We need the one push button of a window cleaning robot, which starts and stops it. Take the top face of the circuit board under it as zero, heights upward.

A tactile switch stands on the board: body 6 x 6 and 3.5 high, knob 3.5 across with its free top at 5.0, travel 1.3, force 3.5 N. The housing above has a round hole, 16.6 across at the top and widening to 16.76 at its inner end. Its outer surface is arched from side to side: it lies at 10.3 along the middle and at 9.55 at the left and right of the hole. Inside, the hole is ringed by a flat stop face at 6.0, 19.6 across. The button goes in from the inside, before the board. Two screw posts leave a free circle of 21 mm round the axis. On one side the straight end of the carrying strap comes nearer: it stands 10 from the axis, at heights from 2.2 to 5.2.

It must not rattle, fall out or click by itself. Users have wet fingers, and it should be easy to spot on a white housing. 50,000 a year.

A cap with a flange answers "goes in from inside, can't fall out". The cap is 16.2 across at the top and 16.36 at the flange. It widens downward like the hole, so it is 0.2 clear all round. The flange is 19 across and 1.2 thick, and stops against the face at 6.0. The top stands at 10.5, 0.2 proud of the housing along the middle and 0.95 at the left and right, so a finger finds it.

Rattle is settled by the centre post. Its tip is at 4.7 while the free knob stands at 5.0, so the switch is always pressed in 0.3 and pushes the flange against its stop. Of the 1.3 mm travel, 1.0 is left for the finger.

The gap round the cap is not sealed. At each press, water from a wet finger can run past the flange onto the board, where a wet joint can read as a press. So the board's designer is asked for a coat of protective lacquer on all its solder joints, about 0.05 thick, that stays clear of the knob. The button leaves room for it: fully pressed, its flange is still 3.8 above the board.

The cap is hollow, with a wall of about 1.4 and a top of 1.5. This keeps the moulding even, except at the post: it is solid and 2.6 across at its root, and can leave a sink mark in the middle of the top. A fine matt texture on the top hides it. It is injection moulded in cyan ABS, so the colour needs no paint, and gated at the flange, where the scar stays inside. The scar is trimmed to 0.2 at most, as the flange has only 0.5 to the strap, and 0.3 when the cap lies over to that side.

The model, in OpenSCAD:

```openscad
// Button, about its own axis. Heights count from the window pane under the robot: the board's top face, zero in the brief, is at z = 58.5.

$fn = 96;

HEIGHT = 69;
BUTTON_D = 16.2;
BUTTON_FLANGE = 19;
BUTTON_FLANGE_T = 1.2;
BUTTON_SEAT = 64.5;
SMALL_BOARD_T = 1.2;
KEY_BOARD_Z = 57.3;
SWITCH_H = 5;
SWITCH_PRELOAD = 0.3;
EDGE_R = 0.4;

r = BUTTON_D / 2;
low = BUTTON_SEAT - BUTTON_FLANGE_T;
top = HEIGHT;
press = KEY_BOARD_Z + SMALL_BOARD_T + SWITCH_H - SWITCH_PRELOAD;

// The rounded top edge runs tangent into the drafted side.
draft = atan(0.08 / (top - BUTTON_SEAT));
edge_x = r - EDGE_R * (1 - sin(draft)) / cos(draft);
edge_steps = 16;
top_edge = [
    for (i = [0 : edge_steps])
        let (a = 90 + (draft - 90) * i / edge_steps)
            [edge_x + EDGE_R * cos(a), top - EDGE_R + EDGE_R * sin(a)]
];

// A body of revolution about z through the corners (r, z).
module turned(points) {
    rotate_extrude() polygon(points);
}

module button() {
    turned(concat(
        [[0, top]],
        top_edge,
        [
            [r + 0.08, BUTTON_SEAT],
            [BUTTON_FLANGE / 2, BUTTON_SEAT],
            [BUTTON_FLANGE / 2, low],
            [r - 1.3, low],
            [r - 1.4, top - 1.5],
            [1.3, top - 1.5],
            [1.2, press],
            [0, press]
        ]
    ));
}

button();
```
